Background: a whip antenna stands upright on the deck of a toy rover for children of three and up. It will be grabbed, fallen on and squeezed in parcels. 50,000 are needed a year.

Heights are from the deck's top.
- Socket in the deck: 5.6 mm across, 10 mm deep, narrowing 0.6° a side. Its floor is 1.6 mm thick, with a hole for a 2.6 × 9.5 tapping screw from below.
- A dish sweeps past. Between 20 and 43 mm stay within 3.9 mm of the axis; above that, within 7 mm.
- Total height up to 60 mm.
- It must take an upward pull of 67 N, must not snap when pushed flat, and may not end in a point.

A hard rod is the wrong answer here. At 5.5 mm across, ABS would reach its 40 MPa with only 40 × 16.3 / 48.5 = 13 N at the top. Solid TPU of 60 Shore D, at about 250 MPa stiffness, gives way at roughly 0.3 N per mm instead, lies over and comes back.

A ball 10.2 mm across blunts the end, with its top 53.6 mm above the deck. Two collars, 7.9 mm across, sit below 17 mm, under the dish's sweep; the rod itself passes the dish with over 1 mm to spare.

The foot keeps the rod's full section and fills the 10 mm socket. The screw bites 7.9 mm into a 1.9 mm pilot hole, all of it inside the socket, so the soft foot can't spread. A 67 N pull then shears 67 / (π × 2.6 × 7.9) = 1 MPa.

It is moulded lying down, split lengthwise and gated in the ball, its thickest part.

CAD program (CadQuery, mm):

```python
"""Rod antenna."""

from math import radians, tan
import cadquery as cq

FINE_DRAFT = 0.6
LONG_SCREW = 9.5
SEAT = 1.6
ROD_D, ROD_H, BALL_D, ROD_COLLAR_D, ROD_COLLARS = 5.5, 48.5, 10.2, 7.9, [(4.8, 9.6), (11.6, 16.4)]
ROD_FOOT_L, ROD_PILOT = 10, 1.9  # in its socket, which also takes the whole length of its screw


def lean(length, angle=FINE_DRAFT):
    return length * tan(radians(angle))


def turned(profile, z=0):
    """A solid of revolution about the z axis, from corners (r, height)."""
    return cq.Workplane("XZ", origin=(0, 0, z)).polyline(profile).close().revolve(360, (0, 0, 0), (0, 1, 0))


def hole(d, z, depth, taper=0, mouth=0.3):
    """A cored hole with a lead-in at its mouth."""
    return turned([(0, 0), (d / 2 + mouth, 0), (d / 2, mouth), (d / 2 - lean(depth, taper), depth), (0, depth)], z)


def pilot(d, z, depth):
    """A drafted hole for a tapping screw, of diameter d halfway down."""
    return hole(d + lean(depth), z, depth, FINE_DRAFT)


def make_rod_antenna():
    """A bendable rod with a ball and two collars; its foot keeps the full section, and is screwed into a socket of the deck."""
    r, tip = ROD_D / 2, ROD_D / 2 - lean(ROD_FOOT_L)
    rings = [p for start, end in ROD_COLLARS for p in ((r, start - 0.2), (ROD_COLLAR_D / 2, start), (ROD_COLLAR_D / 2, end),
                                                       (r, end + 0.2))]
    rod = turned([(0, -ROD_FOOT_L), (tip - 0.3, -ROD_FOOT_L), (tip, 0.3 - ROD_FOOT_L), (r, 0), *rings, (r, ROD_H), (0, ROD_H)])
    rod = rod.edges("%CIRCLE").edges(cq.selectors.RadiusNthSelector(-1)).fillet(0.7)
    ball = cq.Workplane("XY", origin=(0, 0, ROD_H)).sphere(BALL_D / 2)
    return rod.union(ball).cut(pilot(ROD_PILOT, -ROD_FOOT_L, LONG_SCREW - SEAT + 0.7))


result = make_rod_antenna()
```
